- Half of a toy robot's bent upper arm, which joins shoulder armour to hand cuff at a right angle. Two halves close one elbow.
- Datum: the point where the axes of the two openings cross.
- Armour: a wall from 22.3 to 23.7 mm from the datum, with a 10.2 mm square opening.
- Cuff: a wall from about 22.1 to 23.8 mm along the other axis, with the same opening.
- Both neighbours are split too and close round the elbow; neither may turn on it or pull off.
- A child turning the hand puts 120 mN m through the joint before the drive slips.
- Two wires of 0.9 mm pass through and must not be pinched or kinked.
- The armour leaves a passage 15.9 mm wide round the bend.
- 800,000 a year.

At 800,000 pieces, one mould that serves both halves is worth some care. The two ends are alike, so a copy turned over closes the elbow. It is injection moulded in ABS and parted on the plane of the bend.

The body is a quarter ring, 15 mm across on a 22 mm radius, which leaves 0.45 mm to the armour on each side. Its 1.8 mm wall gives the wires an 11.4 mm wide curve with no corner; it narrows to 6.5 mm at the necks.

Each end has a neck 10 mm square and 2 mm long, then a 14 mm round flange. The square takes the twist: a round neck would leave that to friction. The flange stops the neighbour from pulling off. Because armour and cuff close round the necks, the elbow needs no screw of its own.

The part in build123d (millimetres):

```python
"""Elbow half. Half of the bent upper arm; both ends are alike, so two copies close it. The square necks key it in armour and cuff.

The origin is the centre of the bend; the axes of the two openings cross at x = 22, z = 22.
"""

import math
from build123d import *

BACK = 1
WALL = 1.8
DRAFT = 1  # degrees, on the body's end faces and the necks
SEAM = 0.05  # only the default in beyond(); this half is cut at y = 0, so that two copies meet
ELBOW_R, ELBOW_D = 22, 15
ELBOW_NECK, ELBOW_GROOVE, ELBOW_FLANGE, ELBOW_BORE = 10, 2, (14, 1.4), 6.5


def tan(degrees):
    return math.tan(math.radians(degrees))


def oblong(x0, x1, z0, z1, radius=0):
    return ((x0, z0, radius), (x1, z0, radius), (x1, z1, radius), (x0, z1, radius))


def outline(points, grow=0):
    """A polygon with round corners (x, y, radius), grown outward."""
    corners = [Vector(*p[:2]) for p in points]
    hand = math.copysign(1, sum(a.cross(b).Z for a, b in zip(corners, corners[1:] + corners[:1])))
    edges, ends = [], []
    for k, corner in enumerate(corners):
        u, v = (corners[k - 1] - corner).normalized(), (corners[(k + 1) % len(corners)] - corner).normalized()
        half, inward, convex = math.acos(u.dot(v)) / 2, (u + v).normalized(), math.copysign(1, v.cross(u).Z * hand)
        radius = max(points[k][2] + convex * grow, 0.2) if len(points[k]) > 2 and points[k][2] else 0
        corner -= inward * (convex * grow / math.sin(half))
        ends.append((corner + u * (radius / math.tan(half)), corner + v * (radius / math.tan(half))))
        if radius:
            edges.append(Edge.make_three_point_arc(ends[-1][0], corner + inward * (radius / math.sin(half) - radius), ends[-1][1]))
    return Wire(edges + [Edge.make_line(a[1], b[0]) for a, b in zip(ends, ends[1:] + ends[:1])])


def at_y(y):
    """The sketch plane, seen from the front, at that y; it extrudes toward the front."""
    return Plane.XZ.offset(-y)


def prism(points, y0, y1, draft=DRAFT, grow=0):
    """An outline from y0 to y1, narrowing by the draft (widening, if it is negative)."""
    return Solid.make_loft([at_y(y0) * outline(points, grow), at_y(y1) * outline(points, grow - abs(y1 - y0) * tan(draft))], ruled=True)


def spun(profile, origin=(0, 0, 0), way=(0, 1, 0)):
    """A profile (radius, height, corner radius) revolved about the line from origin along way; its seam lies askew to the parting."""
    solid = Solid.revolve(Plane.XZ * Face(outline(profile)), 360, Axis.Z)
    return solid.moved(Plane(origin, z_dir=way).location * Rot(Z=37))


def beyond(side, y=None):
    """All that lies past the seam of the half on that side."""
    return prism(oblong(-150, 150, -150, 300), side * SEAM if y is None else y, -side * 150, 0)


ELBOW_ENDS = (((ELBOW_R, 0, 0), (0, 0, -1)), ((0, 0, ELBOW_R), (-1, 0, 0)))


def elbow_bore(grow=0):
    """The wires' way: a quarter torus that narrows into both necks."""
    r, neck, far = ELBOW_D / 2 - WALL + grow, ELBOW_BORE / 2 + grow, ELBOW_GROOVE + ELBOW_FLANGE[1] + 1
    start = 11
    turn = Axis((0, 0, 0), (0, -1, 0))
    ring = lambda radius, angle: Wire.make_circle(radius, Plane((ELBOW_R, 0, 0)).rotated((0, 0, 37))).rotate(turn, angle)
    return [Solid.revolve(Face(ring(r, start)), 90 - 2 * start, turn),
            *(Solid.make_loft([ring(r, a), ring(neck, b)], ruled=True) for a, b in ((start, 0), (90 - start, 90))),
            *(spun(((0, 0), (neck, 0), (neck, far), (0, far)), *end) for end in ELBOW_ENDS)]


r, (flange, thick) = ELBOW_D / 2, ELBOW_FLANGE
with BuildPart() as half:
    with BuildSketch(), Locations((ELBOW_R, 0)):
        Circle(r)
    revolve(axis=Axis((0, 0, 0), (0, -1, 0)), revolution_arc=90)
    add([prism(points, -1, r + 1, -DRAFT) for points in (oblong(10, 34, -3, 0), oblong(-3, 0, 10, 34))], mode=Mode.SUBTRACT)
    add([spun(((0, ELBOW_GROOVE - 0.15), (flange / 2, ELBOW_GROOVE + 0.1), (flange / 2, ELBOW_GROOVE + thick - 0.1),
               (0, ELBOW_GROOVE + thick + 0.2)), *end) for end in ELBOW_ENDS])
    neck = oblong(ELBOW_R - ELBOW_NECK / 2, ELBOW_R + ELBOW_NECK / 2, -ELBOW_GROOVE - 0.5, 0.5)
    add([prism(points, 0, ELBOW_NECK / 2) for points in (neck, [(z, x, 0) for x, z, _ in neck])])
    add([*elbow_bore(), beyond(BACK, 0)], mode=Mode.SUBTRACT)

result = half.part
```
